A small acetal pulley needs a fixed axle on top of a plastic gearbox, in a robot vacuum built by hand. Please design it.

Taking the gearbox's top face as zero: below it is a blind hole, 1.73 mm across and 4.95 deep, in a slim ABS boss. Above it runs the pulley, 5.2 mm high with a 1.92 mm bore, turning at 233 rpm. It must not climb off, and must never be clamped. A circuit board passes over at 7.0.

A belt pulls sideways with about 1 N at a height of 3.9. The pin is pushed in with a hand press and has to stay put for the product's life. We'll use 200,000 a year.

The risk is a worker pressing too far and pinching the pulley. So the pin's length does the measuring. It is 10.5 mm under the head and bottoms in the 4.95 mm hole, which always leaves the head 5.55 above the gearbox. The pulley is 5.2 high and keeps 0.35 of play.

The shank is 1.75 mm: a light press in the hole, and a running fit with 0.17 of play in the pulley. It is plain from end to end, with no knurl: the ABS grips the buried part by 0.02 of interference, and the running length stays smooth. That is too little to stay put for life: a moulded hole varies by about 0.03 either way, so some pins will be loose from the start, and ABS relaxes with the years. The board then stops the head after 0.75, with 4.2 of the shank still in the hole, so the pulley can't climb off, but the pin has moved. The lowest 4 mm must therefore get a straight knurl, rolled to 1.85 across: it still passes the pulley's 1.92 bore, and bites by 0.09 even in a 1.76 hole. The program below still draws the plain shank.

The head, 3.4 mm across and 0.7 thick, overlaps the bore by 0.7 all round and ends at 6.25, under the board. Heading from steel wire forms it in one piece without cutting. The belt bends the shank by 3.9 N·mm, about 7 MPa.

The part in OpenSCAD (millimetres):

```openscad
// Pulley pin, upright as fitted. Its z = 0 is the underside of the head, 5.55 above the gearbox's top face.

$fn = 96;

pulley_pin_d = 1.75;
pulley_pin_l = 10.5;
pulley_pin_head = [3.4, 0.7];  // diameter, height
chamfer = 0.2;

module pulley_pin_profile() {
    r = pulley_pin_d / 2;
    head_r = pulley_pin_head[0] / 2;
    head_h = pulley_pin_head[1];
    polygon([
        [0, -pulley_pin_l],
        [r - chamfer, -pulley_pin_l],
        [r, chamfer - pulley_pin_l],
        [r, 0],
        [head_r, 0],
        [head_r, head_h - chamfer],
        [head_r - chamfer, head_h],
        [0, head_h]
    ]);
}

rotate_extrude() pulley_pin_profile();
```
